The side walls of our robot are 6 mm clear plastic with large triangular openings. One opening needs a brace across it on the inside, to tie the wall together there and to keep inner tubes from bulging through.

Each wall has two M3 threads for it. From the lower one, the other lies 229 mm forward and 156 mm up. Tubes slide past, so nothing may stand more than 5 mm off the wall, screw heads included, and there should be no sharp corners.

Expect about 20 N of pull along the strip. There are two walls.

The threads are √(229² + 156²) = 277 mm apart. The strip joins them in a straight line, 22 mm wide, with fully round ends centred on the holes, so a tube finds no corner to catch on. Overall it is 299 mm long.

It is milled from 2 mm ABS sheet, and its edges are lightly broken for the tubes' sake. A laser would melt the edges into a lip, and ABS gives off poisonous fumes under it. With a low M3 button head it stands under 4 mm off the wall. At a 3.4 mm hole the remaining section is 18.6 × 2 = 37 mm², so 20 N gives about 0.5 MPa. Metal would add weight for nothing.

The holes have 0.4 mm of clearance, which takes up small errors in the wall's threads. The strip is the same either way round, so one shape fits both walls.

CAD program (build123d, mm):

```python
"""Wall brace. x is forward and y is up; the lower hole lies at (556, 392), not at the origin."""

from build123d import *

Z = Vector(0, 0, 1)
CLEAR = {3: 3.4, 4: 4.5, 5: 5.5, 6: 6.6, 8: 9.0}
SHEET = 2
WALL_BRACE = ((556, 392), (785, 548))
features = []  # a record of the steps that make the piece; the shape does not depend on it


def feature(kind, **sizes):
    features.append(dict(kind=kind, **sizes))


def pierce(d, spots):
    with Locations(*[tuple(spot) for spot in spots]):
        Circle(d / 2, mode=Mode.SUBTRACT)


def plate(sketch, thickness):
    extrude(sketch, amount=thickness, dir=Z)
    feature("plate", face=sketch.face(), thickness=thickness)


with BuildPart() as brace:
    with BuildSketch() as outline:
        SlotArc(Edge.make_line(*WALL_BRACE), 22)
        pierce(CLEAR[3], WALL_BRACE)
    plate(outline.sketch, SHEET)

result = brace.part
```
